An action camera, 41 mm high and 21 mm deep, sits with its back on a 2 mm tray that a drone's gimbal turns, and this part holds it there. The tray has two M2 clearance holes, 23.3 mm above and below the camera's middle, for screws 6 mm long put in from behind. Across the camera's front only a strip 8.5 mm wide is free, between the lens and the status lamps, and a 3 mm foam cushion will lie there. A hard landing pulls on the camera with about 5 N; it flies in dry weather, the owner takes the camera out by these screws, and 1,000 are needed a year.

The free strip on the camera's front decides the width: 6 mm, so that neither lens nor lamps are covered. A C-shape of that thickness is cut by laser from 6 mm 6061-T6 plate, with no bends to hold in tolerance, and is then drilled, tapped and anodised.

It passes the camera's top and bottom with 0.3 mm each. In front it stands 2 mm off, so the 3 mm cushion is squeezed by a third and presses the camera onto the tray; metal never touches the front.

The bow is 2.5 mm thick, ample for 5 N. Toward the tray its ends thicken to 5 mm, because each holds an M2 thread with 1.5 mm of wall beside it. The threads are 5.5 mm deep, and the screws reach 4 mm in. The ends seat on the tray itself, so tightening the screws cannot crush the camera.

The model, in CadQuery:

```python
"""Camera strap. Seats on the tray and presses the camera onto it through a cushion. x runs from the camera's middle to its back, y up."""

import cadquery as cq

CAMERA = (59, 21, 41)
STRAP_W = 6
STRAP_T = 2.5
STRAP_LUG = 5
STRAP_LUG_L = 10
STRAP_PLAY = 0.3
STRAP_BOLT = CAMERA[2] / 2 + STRAP_PLAY + STRAP_LUG / 2
CUSHION_GAP = 2
TAP_DRILLS = {2: 1.6, 2.5: 2.05, 3: 2.5, 6: 5, 8: 6.8}
STRAP_THREAD, STRAP_DRILL = 5.5, 7

front, back, high = -CAMERA[1] / 2 - CUSHION_GAP, CAMERA[1] / 2, CAMERA[2] / 2 + STRAP_PLAY
half = [(front - STRAP_T, high + STRAP_T), (back - STRAP_LUG_L - 3, high + STRAP_T), (back - STRAP_LUG_L, high + STRAP_LUG), (back, high + STRAP_LUG), (back, high), (front, high)]
strap = (
    cq.Workplane("XY")
    .polyline(half[::-1] + [(x, -y) for x, y in half])
    .close()
    .extrude(STRAP_W)
)
strap = strap.edges("|Z").filter(lambda e: abs(e.Center().x - front) < 0.1).fillet(1.6)
strap = strap.edges("|Z").filter(lambda e: abs(e.Center().x - (front - STRAP_T)) < 0.1).fillet(3)
strap = strap.edges("|Z").filter(lambda e: back - STRAP_LUG_L - 4 < e.Center().x < back - STRAP_LUG_L + 1).fillet(2)
strap = (
    strap.copyWorkplane(cq.Workplane("YZ", origin=(back, 0, STRAP_W / 2)))
    .pushPoints([(side * STRAP_BOLT, 0) for side in (1, -1)])
    .cboreHole(TAP_DRILLS[2], 2, STRAP_THREAD, STRAP_DRILL)
)

result = strap
```
